The foam hide of a show figure's trunk comes in two halves that close over the finished steel frame. To pass the front leg posts, they leave a slot 40 mm wide across the chest, open from below. Filler is needed for that slot between the two legs, flush with the belly: lowest in the middle, and 65 mm higher at 181 mm to either side. The legs' own foam reaches up only to the belly's line; it begins about 166 mm from the middle on the left, and 177 to 189 mm on the right. It bears no load beyond a lifting sling's pressure, but it has to take contact adhesive and a brushed silicone skin. Thirty figures are built a year.

Since the slot has parallel sides, its filler can be a flat profile cut from sheet, with no mould. I use flexible foam like the hide's, so that the silicone lies over one soft surface and the seam doesn't show as a hard edge.

Two strips of 20 mm sheet, side by side, fill the 40 mm. The lower edge is the belly's arc, set 8 mm lower and about 392 mm across. The upper edge is the same arc 50 mm higher, which gives an even depth with enough face for the glue on both sides. The ends are cut upright and stand free in the slot, above the foam of the legs; the glue on the long sides holds the strips. Both strips are identical, so one cutting path makes all sixty a year.

The strips are cut too large on purpose. The belly drops toward the tail, so a square-cut edge on the belly's own arc stands proud at the slot's front and falls short at its rear, by 3 mm in the middle and about 6 mm near the ends. If it is only 362 mm across, a gap of up to 8 mm also stays open beside the right leg. The extra 8 mm below leaves about 2 mm to pare where the belly hangs lowest against the arc, and up to 16 mm at the front of the ends. The extra 15 mm at each end carries the strips 7 mm past the point where the right leg's foam begins. They are pared flush with the hide once glued in, before the legs' foam goes on; more than 30 mm of depth is left for the glue everywhere.

CAD program (CadQuery, mm):

```python
"""Chest strip, drawn lying flat: Y is the height above the floor, so its lowest point is at Y = 465, and Z is its thickness."""

import math
import cadquery as cq

BASE_TUBE = 40
SHOULDER_Y = -290
SPARE_END, SPARE_BELOW = 15, 8  # beyond the belly's arc; pared flush with the hide once the strips are glued in
TRUNK_ROWS = [
    (-494, 196, 572, 1096, 866, 2), (-492, 230, 528, 1134, 860, 2.05), (-430, 256, 488, 1166, 840, 2.2), (-320, 280, 474, 1182, 825, 2.3),
    (-170, 322, 450, 1196, 815, 2.25), (0, 346, 420, 1204, 805, 2.2), (170, 340, 446, 1184, 810, 2.1), (340, 302, 516, 1132, 820, 2.1),
    (500, 238, 566, 1052, 800, 2.1), (640, 192, 572, 962, 765, 2.1), (725, 168, 573, 912, 742, 2)]


def smooth(points, t, closed=False):
    """The point at t on the cubic B-spline of a row of points; an open one starts and ends on its end points."""
    n = len(points)
    i = math.floor(t) if closed else min(int(t), n - 2)
    u = t - i
    if closed:
        four = [points[(i + k) % n] for k in (-1, 0, 1, 2)]
    else:
        b, c = points[i], points[i + 1]
        four = [points[i - 1] if i else [2 * p - q for p, q in zip(b, c)], b, c,
                points[i + 2] if i < n - 2 else [2 * q - p for p, q in zip(b, c)]]
    w = ((1 - u) ** 3, 3 * u ** 3 - 6 * u * u + 4, 3 * (u + u * u - u ** 3) + 1, u ** 3)
    return tuple((w[0] * a + w[1] * b + w[2] * c + w[3] * d) / 6 for a, b, c, d in zip(*four))


def half_ring(y, half, bottom, top, mid, full):
    """Eleven points from the top of a row round its left side to its bottom."""
    turns = [math.radians(18 * k) for k in range(11)]
    reach = [(abs(math.sin(t)) ** full + abs(math.cos(t)) ** full) ** (-1 / full) for t in turns]
    return [(half * r * math.sin(t), y, mid + (top - mid if k < 5 else mid - bottom) * r * math.cos(t))
            for k, (t, r) in enumerate(zip(turns, reach))]


def flip(point):
    return (-point[0], point[1], point[2])


def whole(half):
    """A half ring and its mirror image, starting low on the right side."""
    ring = half + [flip(p) for p in half[-2:0:-1]]
    return ring[11:] + ring[:11]


def row_at(rows, y):
    return min((smooth(rows, t / 40) for t in range(40 * (len(rows) - 1))), key=lambda row: abs(row[0] - y))


y = SHOULDER_Y

ring = half_ring(*row_at(TRUNK_ROWS, y))
(x, _, z), low = smooth(ring, 7.9), smooth(whole(ring), 19, True)[2]
radius = (x ** 2 + (z - low) ** 2) / (2 * (z - low))  # of the belly's arc, which is carried on at both ends
x += SPARE_END
z = low + radius - math.sqrt(radius ** 2 - x ** 2)
strip = (
    cq.Workplane("XY")
    .moveTo(-x, z - SPARE_BELOW)
    .threePointArc((0, low - SPARE_BELOW), (x, z - SPARE_BELOW))
    .lineTo(x, z + 42)
    .threePointArc((0, low + 42), (-x, z + 42))
    .close()
    .extrude(BASE_TUBE / 2)
)

result = strip
```
